- Holds six cells of a flight battery apart, near each end of a block. The cells are glued into it.
- Datum: middle of the block, seen along the cells.
- Cells: 21.7 mm across at most, at x 0 and ±22.9, y ±11.45 mm.
- The block must stay within 67.5 x 44.6 mm. A tight shrink sleeve goes round it.
- Between the cells, with their middles at x ±11.45, y 0, are the ways for the power leads. The leads are 5 mm thick and run at x ±10.95, y 0, each with a copper tab, 6.4 mm wide and 0.3 mm thick, on its outer side, and with up to four 0.8 mm sense wires.
- The cans and the edges of the links on the cells' ends are live. No lead or wire may chafe on them within 10 mm of the ends.
- Hard landings; cells up to 40 K above the air; flame class V-0.
- 20,000 a year.

A 3 mm plate with 22.0 mm holes locates the cells and leaves 0.9 mm between neighbours. PC-ABS of class V-0 stands the warmth and mouldings suit the number.

The chafing rule asks for more than a plate. Two collars rise 8 mm from it, so the plate sits 8 mm in from the cells' ends and the collars line the lead ways right up to them. With the plate, that makes 11 mm of lined way. Four cells leave a round space of 5.3 mm radius there. The collar's radius is 5.0 mm at its foot, with a 0.9 mm wall and a bore of 8.1 mm at the tip. Half a degree of draft lets it off the pins.

The holes of the middle cells just break through the long edges. I cut a 10 mm wide notch there, so no feather edge has to fill. At the four corners the plate is cut away altogether, as the sleeve holds the outer cells inward.

The part in build123d (millimetres):

```python
"""Cell spacer. Two collars line the lead ways up to the cells' ends, and keep leads, tabs and balance wires off the cans and the links' edges."""

import math
from build123d import *

PACK_H = 45
CELL_D = 21.7
CELL_PITCH = 22.9
CELL_PLAY = 0.3
WRAP_T = 0.2
PACK_R = 2.5
CORE_W, CORE_H = 2 * CELL_PITCH + CELL_D, PACK_H - 2 * WRAP_T
SPACER_T, SPACER_NOTCH, WAY_D, WAY_WALL, WAY_L, WAY_DRAFT = 3, (10, 3), 8.1, 0.9, 8, 0.5
UP = (Align.CENTER, Align.CENTER, Align.MIN)


def both(points):
    """Each point and its mirror image across the middle plane."""
    return [(side * x, *rest) for x, *rest in points for side in (1, -1)]


CELL_PLACES = [(x * CELL_PITCH, y * CELL_PITCH / 2) for x in (-1, 0, 1) for y in (-1, 1)]
LEAD_WAYS = both([(CELL_PITCH / 2, 0)])

slope, tip = math.tan(math.radians(WAY_DRAFT)), WAY_D / 2 + WAY_WALL
with BuildPart() as part:
    with BuildSketch():
        RectangleRounded(CORE_W, CORE_H, PACK_R)
        with Locations(*CELL_PLACES):
            Circle((CELL_D + CELL_PLAY) / 2, mode=Mode.SUBTRACT)
        with Locations(*[(x, math.copysign(CORE_H / 2, y)) for x, y in CELL_PLACES]):
            Rectangle(*SPACER_NOTCH, mode=Mode.SUBTRACT)
        with Locations(*[(math.copysign(CORE_W / 2, x), math.copysign(CORE_H / 2, y)) for x, y in CELL_PLACES if x]):  # the sleeve holds the corner cells
            Rectangle(CELL_D + SPACER_NOTCH[0], CELL_D + SPACER_NOTCH[0], mode=Mode.SUBTRACT)
    extrude(amount=SPACER_T)
    with Locations(*[(x, y, SPACER_T) for x, y in LEAD_WAYS]):
        Cone(tip + WAY_L * slope, tip, WAY_L, align=UP)
    with Locations(*LEAD_WAYS):
        Cone(WAY_D / 2 + (SPACER_T + WAY_L) * slope, WAY_D / 2, SPACER_T + WAY_L, align=UP, mode=Mode.SUBTRACT)

result = part.part
```
